- This plate lies in the belly of a six-rotor aircraft and ties together landing gear, arm spars, battery deck and power board.
- Datum: plate centre, x along one arm.
- Under it: the plastic belly, flat inside out to 91 mm radius, to which the plate is bonded.
- Six upright spars, 2 mm thick, each with a tab 5 mm wide at 83.5 mm radius, every 60 degrees.
- Landing gear: eight M3 screws from below, at x = ±48, y = ±39.5 and ±56.5. Each pair brings 160 N at touchdown.
- Deck: four M3 posts at (±54, ±62). They carry a 1.95 kg battery.
- Power board: five M3 posts at (±22.5, ±22.5) and (-67, 0.5).
- Cables pass down through a 12 mm hole in the belly at (0, -64).
- Mass matters, since the plate flies. 60 a year.

Everything here is a hole or a slot in one plane, so the plate is laser cut from 1.5 mm 6061 sheet. At 90 mm radius it just fits the belly's flat.

Posts and nuts are clinched into 4.2 mm holes, so nobody has to hold a nut inside the closed body. The spars' tabs drop into slots of 5.2 x 2.2 mm. These place the spars' inner ends while the epoxy cures, and the belly's arm roots hold the outer ends. Both are needed for the arms' directions: with 0.2 mm of play on a 5 mm tab, a slot alone would let a spar swing by about 2 degrees either way. For that bond the plate stays bare rather than anodised.

Five windows take out about a third of the area: some 8,500 mm² x 1.5 mm x 2.7 g/cm³ = 34 g. What remains are bands that run between the loaded points, with at least 3 mm of metal between any hole and a window. The front window also lies over the belly's cable hole, so the leads drop straight through.

The part in CadQuery (millimetres):

```python
"""Floor plate."""

import cadquery as cq

ARMS = 6
CLINCH_D = 4.2  # shank of M3 clinch nuts and standoffs
FLOOR_R, FLOOR_T = 90, 1.5
DECK_POSTS = [(i * 54, j * 62) for i in (1, -1) for j in (1, -1)]
BOARD_SQUARE = 45
BOARD_HOLES = [(i * BOARD_SQUARE / 2, j * BOARD_SQUARE / 2) for i in (1, -1) for j in (1, -1)] + [(-67, 0.5)]
SPAR_SLOT = 2.2
SPAR_TAB = 5
SPAR_FLOOR_TAB = 83.5
ARCH_Y = 48
CLAMP_X = 48
CLAMP_PITCH = 17
GEAR_SCREWS = [(i * CLAMP_X, j * (ARCH_Y + s * CLAMP_PITCH / 2)) for s in (1, -1) for i in (1, -1) for j in (1, -1)]


def window(x, y, width, height, radius):
    return (
        cq.Workplane("XY")
        .center(x, y)
        .rect(width, height)
        .extrude(FLOOR_T)
        .edges("|Z")
        .fillet(radius)
    )


result = (
    cq.Workplane("XY")
    .circle(FLOOR_R)
    .extrude(FLOOR_T)
    .cut(window(0, 0, 34, 56, 8))
    .cut(window(44, 0, 30, 44, 10))
    .cut(window(-44, 0, 30, 44, 10))
    .cut(window(0, 56, 70, 30, 8))
    .cut(window(0, -58, 64, 34, 8))
    .faces(">Z")
    .workplane(origin=(0, 0, 0))
    .pushPoints(GEAR_SCREWS + DECK_POSTS + BOARD_HOLES)
    .hole(CLINCH_D)
    .faces(">Z")
    .workplane(origin=(0, 0, 0))
    .polarArray(SPAR_FLOOR_TAB, 0, 360, ARMS)
    .rect(SPAR_TAB + 0.2, SPAR_SLOT)
    .cutThruAll()
)
```
